This arm carries one driven wheel of a mobile robot and swings about 18° on a 25 mm pin, sprung by a damper. With the axle's centre on the arm's outboard face as datum, x toward the pivot and z inboard, the pivot lies at x = 96.5, y = 0 and runs in two 47 × 12 mm ball bearings within z = 0 to 58; the damper's eye is at x = −55.6, y = +12.3, its middle at z = 44, held by an M8 screw; the 25 mm axle is clamped by an inboard nut with a 39 mm washer at z = 20, and stopped from turning by an 8 × 7 mm key, 18 mm long, on the pivot side. At full bump the wheel pushes up (toward −y) with 3.1 kN at z = −54 and the damper down with 2.0 kN, the motor reacts with 60 N m either way, road splash reaches it, and 400 are needed a year.

Wheel and damper push on opposite sides of the arm, so between axle and pivot it is mostly twisted: 3.1 × 64 + 2.0 × 34 = 266 N m. A plate 20 mm thick and about 53 mm wide there sees some 48 MPa of shear. The tooling hole sits mid-face, where that shear peaks, and its edge sees up to four times as much, some 190 MPa. 7075-T6 yields above 400 MPa, so it stands full bump.

The key loads the metal far more often. 60 N m at 12.5 mm radius is 4.8 kN, on about 3 × 10 mm of keyway flank: 160 MPa, reversing with every stop. That decides for 7075-T6. The arm is milled from plate, its keyway broached, then painted.

The outline is the shortest band round three bosses, of 29, 24 and 14 mm radius. At the pivot a 56 mm hub runs to z = 58 and sets the bearings 46 mm apart, to resist tilting. One bore passes right through, and two ring grooves locate the bearings, so both seats are cut in line.

A 6.6 mm hole at x = 50 holds the arm while its outline is milled.

CAD program (CadQuery, mm):

```python
"""Mirrored swing arm."""

import math
import cadquery as cq


def polar(radius, angle):
    return radius * math.cos(math.radians(angle)), radius * math.sin(math.radians(angle))


WHEEL_R = 127
CLEAR = {3: 3.4, 4: 4.5, 5: 5.5, 6: 6.6, 8: 9, 12: 13}
LEAD_IN = 0.5
BALL_PRESS = 0.01
KEY_W = 8
KEY_H = 7
KEY_SEAT = 4
ARM_T = 20
PIVOT = (96, 137)
LOW_EYE = (-54, 109)
PIVOT_BOSS = 29
ARM_BOSS = 24
ARM_TAIL = 14
ARM_TOOLING = (50, 0)  # a hole to hold the arm by while its outline is milled
PIVOT_SEAT = 47
PIVOT_HUB = 56
PIVOT_L = 58
ARM_L = math.dist(PIVOT, (0, WHEEL_R))
ARM_SLOPE = math.degrees(math.atan2(PIVOT[1] - WHEEL_R, PIVOT[0]))
ARM_EYE = polar(math.dist(LOW_EYE, (0, WHEEL_R)), math.degrees(math.atan2(LOW_EYE[1] - WHEEL_R, LOW_EYE[0])) - ARM_SLOPE)
BEARING_W = 12
AXLE_D = 25
BORE_GROOVE = (49.5, 1.85)
PIVOT_GROOVES = (BEARING_W + 0.1, PIVOT_L - BEARING_W - 0.1 - BORE_GROOVE[1])


def belted(*circles):
    """The outline stretched round circles (x, y, radius), given anticlockwise."""
    touch = []
    for (x0, y0, r0), (x1, y1, r1) in zip(circles, circles[1:] + circles[:1]):
        turn = math.degrees(math.atan2(y1 - y0, x1 - x0) - math.acos((r0 - r1) / math.hypot(x1 - x0, y1 - y0)))
        dx, dy = polar(1, turn)
        touch += [(x0 + r0 * dx, y0 + r0 * dy), (x1 + r1 * dx, y1 + r1 * dy)]
    outline = cq.Workplane("XY").moveTo(*touch[0])
    for k in range(0, len(touch), 2):
        outline = outline.lineTo(*touch[k + 1]).tangentArcPoint(touch[(k + 2) % len(touch)], relative=False)
    return outline.close()


def keyway_top(bore):
    return bore / 2 + KEY_H - KEY_SEAT + 0.3


def keyway(bore, length):
    return cq.Workplane("XY").box(keyway_top(bore), KEY_W, length, centered=(False, True, False))


def mouths(part, d):
    """The circular edges of that diameter."""
    return part.edges("%CIRCLE").filter(lambda e: abs(2 * e.radius() - d) < 1e-3)


def arm_outline():
    return belted((ARM_L, 0, PIVOT_BOSS), (0, 0, ARM_BOSS), (*ARM_EYE, ARM_TAIL))


ARM_SEATS = [((0, 0), AXLE_D + 0.04, ARM_T), ((ARM_L, 0), PIVOT_SEAT - BALL_PRESS, PIVOT_L)]  # place, diameter, length


def make_swing_arm():
    """The arm for the rear left and the front right wheel, mirrored below for the rear right and the front left; its outboard face is z = 0."""
    hub = cq.Workplane("XY").center(ARM_L, 0).circle(PIVOT_HUB / 2).extrude(PIVOT_L)
    arm = arm_outline().extrude(ARM_T).union(hub)
    for place, d, length in ARM_SEATS:
        arm = arm.pushPoints([place]).circle(d / 2).cutBlind(length)
        arm = mouths(arm, d).chamfer(LEAD_IN)
    for place, d in ((ARM_EYE, 8), (ARM_TOOLING, CLEAR[6])):
        arm = arm.pushPoints([place]).circle(d / 2).cutBlind(ARM_T)
    for z in PIVOT_GROOVES:
        arm = arm.cut(cq.Workplane("XY", origin=(ARM_L, 0, z)).circle(BORE_GROOVE[0] / 2).extrude(BORE_GROOVE[1]))
    return arm.cut(keyway(AXLE_D, ARM_T))


result = make_swing_arm().mirror("XZ")
```
